Each of the two covers of a crawler's camera fork has a 28 mm round opening, over a gear on one side and over wires on the other, and this cap closes it. Counted inward from the cover's outer face, a fixed 6 mm post with an M3 thread in its end stops at 3.6 mm, in the centre of the opening, and the gear turns at 4 mm; the cap must hold gas at up to 0.5 bar, keep sewage out along every path, and still come loose with a hand tool after months under water. 300 caps a year are needed.

Gas can escape in two places: round the cap, and along the screw that holds it to the post. For the first, a groove 1.5 mm wide and 26.5 mm across takes a 26.5 x 1 O-ring, which the 28 mm opening squeezes by 25 %. For the second, a 6.8 mm recess in the inner face holds a 3.1 x 1.6 O-ring round the screw. It bears on the post's end in a height of 1.25 mm.

The plug part ends 3.5 mm inside, so it keeps 0.5 mm from the gear. A flange of 37 mm and 1.5 mm thickness rests on the cover and sets that depth.

The gas pushes with 0.05 × 616 = 31 N, so one M3 countersunk screw is enough. Two 2.5 mm holes take a pin spanner, to turn the cap free when its O-ring sticks.

It is turned from 316 bar, which resists sewage at the sealing faces, and blackened.

The part in build123d (millimetres):

```python
"""Cheek cap. z runs outward from the fork's middle; the cover's outer face is at z = FORK_X = 38."""

import math
from build123d import *

X, Y, Z = Vector(1, 0, 0), Vector(0, 1, 0), Vector(0, 0, 1)
SUNK_HEAD = 2.24  # ISO 10642: head over thread
LEAD_IN = 0.5
HEAD_GEAR_W = 3.5
HEAD_MOTOR_SHAFT = 11
CHEEK_X = 23
CHEEK_T = 10
CHEEK_COVER_T = 5


def polar(r, angle):
    return r * math.cos(math.radians(angle)), r * math.sin(math.radians(angle))


def ring_of(r, count=4, first=45):
    return [polar(r, first + 360 * i / count) for i in range(count)]


def level(z):
    return Plane.XY.offset(z)


def seat(point, way, spin=0):
    """A place whose z points along way; its x starts along X, or along Y if way lies along X."""
    start = Y if abs(way.X) > 0.5 else X
    return Plane(point, x_dir=start, z_dir=way).location * Rot(0, 0, spin)


def seats(plane, points, way):
    return [seat(plane.from_local_coords(p), way) for p in points]


def chamfered(points):
    """The corners of an outline; a third number in a point chamfers that corner."""
    corners = []
    for before, here, after in zip(points[-1:] + points[:-1], points, points[1:] + points[:1]):
        spot = Vector(*here[:2])
        corners += [spot + (Vector(*other[:2]) - spot).normalized() * here[2] for other in (before, after)] if len(here) > 2 else [spot]
    return corners


def outline(points):
    corners = chamfered(points)
    face = Face(Wire.make_polygon(corners))
    return face if face.normal_at().Z > 0 else Face(Wire.make_polygon(corners[::-1]))


def turn(profile):
    """Revolves a profile of radius and height about z."""
    revolve(Plane.XZ * outline(profile), Axis.Z)


def hole(places, steps, thread=None, fit=False):
    """Cuts a round hole at each place; steps are diameter and depth, from the mouth down. Its first diameter may be a thread, or a fit."""
    wall = [(d / 2, -depth) for d, depth in steps]
    shape = Solid.revolve(Plane.XZ * outline([(0, 0), *wall, *([(0, wall[-1][1])] if wall[-1][0] else [])]), 360, Axis.Z)
    with Locations(*places):
        add(shape, mode=Mode.SUBTRACT)


def drill(places, d, depth, point=False):
    hole(places, [(d, 0), (d, depth), *([(0, depth + 0.3 * d)] if point else [])])


CHEEK_FACE = CHEEK_X + CHEEK_T
FORK_X = CHEEK_FACE + CHEEK_COVER_T
TILT_GEAR_X = CHEEK_X + HEAD_MOTOR_SHAFT - HEAD_GEAR_W
CAP_X = TILT_GEAR_X + HEAD_GEAR_W + 0.5
CAP = [(1.7, CAP_X), (13.95, CAP_X, LEAD_IN), (13.95, CAP_X + 1.2), (13.25, CAP_X + 1.2), (13.25, CAP_X + 2.7), (13.95, CAP_X + 2.7), (13.95, FORK_X), (18.5, FORK_X), (18.5, FORK_X + 1.5, 0.4),
       (SUNK_HEAD * 1.5, FORK_X + 1.5), (1.7, FORK_X + 3.2 - SUNK_HEAD * 1.5)]
POST_END = CAP_X - 0.1
CAP_RING_ROOM = (6.8, 1.25)

with BuildPart() as cap:
    turn(CAP)
    drill([seat((0, 0, CAP_X), -Z)], CAP_RING_ROOM[0], POST_END + CAP_RING_ROOM[1] - CAP_X)  # an O-ring round the screw bears on the post
    drill(seats(level(FORK_X + 1.5), ring_of(10, 2, -25), Z), 2.5, 2, point=True)  # for a pin spanner

result = cap.part
```
